- One of two level bars, 380 mm apart in height, that tie a kiosk robot's two pillars together and carry its screen and electronics.
- Datum: the bar's middle.
- Pillars: 30 x 30 mm aluminium profile, inner faces 190 mm either side. Each has an 8.4 mm hole right through, in line with the bar.
- Front: two screen brackets run from bar to bar, each with a 5.5 mm hole at ±92 mm.
- Back: an electronics tray spans both bars, with 5.5 mm holes at ±167.
- Load on each bar: half of a 6.3 kg screen, and half of a 90 N push on it.
- The bars must let the screen be shifted a little sideways when it is fitted.
- 80 a year, indoors.

Strength isn't the question here. A push of 45 N, split between two brackets, bends the bar with 22.5 x 98 = 2.2 N m. What counts is quick joints and some room to adjust.

A 30 x 30 mm extrusion with 8 mm slots gives both. Nuts in its grooves take the brackets in front and the tray behind, and slide along until the screen sits right. No holes are needed in the sides.

The bar is sawn to 380 mm, and the square ends set the distance between the pillars. Its core is 6.8 mm, ready for an M8 thread, tapped 20 mm deep at each end for a screw through the pillar.

One screw an end would let the bar turn on its axis. The brackets and tray, which span both bars, prevent that.

The part in FreeCAD (millimetres):

```python
"""Cross member, drawn along z from one end at z = 0; its middle, the datum, lies at z = 190."""

import FreeCAD as App
import Part
from FreeCAD import Vector

PROFILE, SLOT_OPEN, SLOT_WIDE, SLOT_LIP, SLOT_DEEP, SLOT_BEVEL, CORE_D, CORE_THREAD = 30, 8.2, 16.5, 2.1, 9, 3.7, 6.8, 20  # 30 x 30, slot 8
PILLAR_X = 205
FRAME_IN = PILLAR_X - PROFILE / 2


def both_sides(half):
    return [(-x, *rest) for x, *rest in half[::-1]] + list(half)


def profile_outline():
    face, lip, floor = PROFILE / 2, PROFILE / 2 - SLOT_LIP, PROFILE / 2 - SLOT_DEEP
    half = [(SLOT_WIDE / 2 - SLOT_BEVEL, floor), (SLOT_WIDE / 2, floor + SLOT_BEVEL), (SLOT_WIDE / 2, lip), (SLOT_OPEN / 2, lip), (SLOT_OPEN / 2, face), (face - 1, face)]
    return [Vector(c * x - s * y, s * x + c * y, 0) for c, s in ((1, 0), (0, 1), (-1, 0), (0, -1)) for x, y in both_sides(half)[::-1]]


length = 2 * FRAME_IN

points = profile_outline()
bar = Part.Face(Part.makePolygon(points + points[:1])).extrude(Vector(0, 0, length))
bar = bar.cut(Part.makeCylinder(CORE_D / 2, length))
for z in (0, length - CORE_THREAD):
    bar = bar.cut(Part.makeCylinder(8 / 2, CORE_THREAD, Vector(0, 0, z)))

result = bar
Part.show(result)
```
